Design the gear on the gearmotor of a switch pusher; it drives a steel 12-tooth pinion, module 0.4, 20°, shift +0.3, at 9.4 mm centres. Distances are from the motor's face, in mm: the pinion's teeth run from 3.0 to 6.3, screw heads beside the shaft reach 2.5, and the housing wall is at 8.4. The shaft is 3 in diameter and ends at 7, with a flat that leaves 2.5 and starts with a shoulder at 3.4. Beyond the teeth the gear also carries a 10 x 6 x 1.5 ring magnet, whose field a sensor reads through a turn of 164°. Torque is 105 N mm rated and about 200 at stall, in dry rooms; 100,000 are needed each year.

The sensor settles the material: a steel hub would draw off part of the magnet's field, so the gear is brass, which also turns and hobs cleanly.

Centres of 9.4 mm at module 0.4 mean 47 teeth in all, which leaves 35 here. The shift is −0.3 to match the pinion's, and the gear is 14.6 mm across its tips. Its face is 3 mm wide and lies within the length of the pinion's teeth.

A hub of 5.95 mm takes the magnet with 0.05 mm of play and is as long as the magnet is thick. The whole gear is 4.5 mm long, so it fits between the screw heads and the wall.

The bore is a D with 0.02 mm of play, broached so that the flat carries the torque. A 0.3 mm countersink at its mouth seats on the edge of the shaft's shoulder and sets the gear's place along the shaft.

The model, in build123d:

```python
"""Motor gear. Its toothed end is at z = 0, which is 3.1 mm from the motor's face; +z points away from the motor."""

from math import acos, cos, pi, radians, sin, tan
from build123d import *

MODULE = 0.4
PRESSURE_ANGLE = 20
GEAR_TEETH = 35
SHIFT = 0.3
BACKLASH = 0.04
MAGNET_BORE = 6
MAGNET_T = 1.5
MAGNET_PLAY = 0.05
GEAR_W = 3
GEAR_HUB_D, GEAR_L = MAGNET_BORE - MAGNET_PLAY, GEAR_W + MAGNET_T
GEAR_PLAY, GEAR_CHAMFER = 0.02, 0.3  # the flat drives the gear, and retaining compound keeps it against the flat's shoulder
SHAFT_D = 3
SHAFT_FLAT = 2.5
FROM_BASE = (Align.CENTER, Align.CENTER, Align.MIN)
SIDES = (1, -1)


def gear_outline(teeth, shift, backlash):
    """Involute spur teeth, one of them on +x."""
    pitch_r, pressure = MODULE * teeth / 2, radians(PRESSURE_ANGLE)
    base_r, root_r, tip_r = pitch_r * cos(pressure), pitch_r + (shift - 1.25) * MODULE, pitch_r + (shift + 1) * MODULE
    thickness = MODULE * (pi / 2 + 2 * shift * tan(pressure)) - backlash
    start_r = max(base_r, root_r)

    def flank(radius, tooth, hand):
        roll = acos(min(base_r / radius, 1))
        angle = 2 * pi * tooth / teeth + hand * (thickness / (2 * pitch_r) + tan(pressure) - pressure - tan(roll) + roll)
        return radius * cos(angle), radius * sin(angle)

    with BuildSketch() as outline:
        with BuildLine():
            for tooth in range(teeth):
                for hand in SIDES:
                    ThreePointArc(*[flank(r, tooth, hand) for r in (start_r, (2 * start_r + tip_r) / 3, tip_r)])
                    if root_r < start_r:
                        Line(flank(root_r, tooth, hand), flank(start_r, tooth, hand))
                RadiusArc(flank(tip_r, tooth, -1), flank(tip_r, tooth, 1), -tip_r)
                RadiusArc(flank(root_r, tooth, 1), flank(root_r, tooth + 1, -1), -root_r)
        make_face()
    return outline.sketch


def shaft_outline(play):
    """The hole for the motor's 3 mm D-shaft."""
    with BuildSketch() as outline:
        Circle((SHAFT_D + play) / 2)
        with Locations((SHAFT_FLAT - SHAFT_D / 2 + play / 2, 0)):
            Rectangle(SHAFT_D, SHAFT_D, align=(Align.MIN, Align.CENTER), mode=Mode.SUBTRACT)
    return outline.sketch


teeth = gear_outline(GEAR_TEETH, -SHIFT, BACKLASH)
with BuildPart() as gear:
    extrude(teeth, GEAR_W)
    Cylinder(GEAR_HUB_D / 2, GEAR_L, align=FROM_BASE)
    chamfer(gear.edges().group_by(Axis.Z)[-1], GEAR_CHAMFER)
    extrude(shaft_outline(GEAR_PLAY), GEAR_L, mode=Mode.SUBTRACT)
    Cone(SHAFT_D / 2 + GEAR_CHAMFER, 0, SHAFT_D / 2 + GEAR_CHAMFER, align=FROM_BASE, mode=Mode.SUBTRACT)

result = gear.part
```
